- Cuts glass, quartz, ceramic and chip packages right through on a dicing saw, with square walls and chipping of 0.05 mm at most.
- Datum: spindle axis and rear flange land. The spigot takes a 40 H6 bore.
- Two flanges clamp the faces with 1,000 N at 23 mm mean radius; friction is about 0.15. Their outside diameter is 49.6 or 47.2 mm.
- Needed beyond them: 2.0 mm on the large pair, 3.0 mm on the small, wear included. Keep exposure within 20 thicknesses.
- Kerf: 0.25 mm at most, of which the saw's run-out takes 0.02 mm.
- Spindle: 1.2 kW, 20,000 to 30,000 rpm; must survive 35,000 rpm.
- The saw senses height by a current through this part.
- Flooded with deionised water at 20 to 25 °C.
- Quantity: 20,000 a year.

Height sensing needs a conducting bond, which excludes resin. Diamond in sintered bronze conducts and wears slowly.

The large flange needs at least 49.6 + 2 × 2.0 = 53.6 mm outside, so I take 54 mm. On the small flange that exposes 3.4 mm. A thickness of 0.2 mm keeps this to 17 thicknesses and gives a kerf of about 0.22 mm.

The bore is a plain 40 mm circle. Friction passes 2 × 0.15 × 1,000 × 0.023 = 6.9 N m, against 0.57 N m from the spindle at 20,000 rpm, so no key is needed. A slot would only raise the stress at the bore, already about 67 MPa at 35,000 rpm.

One even section suits pressing. The blank is hot pressed thicker, then lapped equally on both faces, because powder fill varies too much to press 0.2 mm directly. Bore and rim are ground in one holding. The rim stays square, since a bevel could slope the foot of the cut walls.

CAD program (OpenSCAD, mm):

```openscad
// Blade. Shape 1A8: abrasive throughout, with a square rim whose bare grains are the cutting edges.
// The bore centres it, and the saw's two flanges drive it by friction on the lapped faces.
// The bare rim bears only about 1.5 N from the side.

$fn = 192;

BLADE_D = 54;  // stands 2.2 to 3.4 beyond the saw's flanges of 49.6 to 47.2
BLADE_BORE = 40;  // ring blade standard: 40 H6 on the spigot of the saw's blade flange
BLADE_T = 0.2;  // over the grain tips; with the saw's run-out it cuts a kerf of about 0.22

module blade() {
    linear_extrude(height = BLADE_T)
        difference() {
            circle(d = BLADE_D);
            circle(d = BLADE_BORE);
        }
}

blade();
```
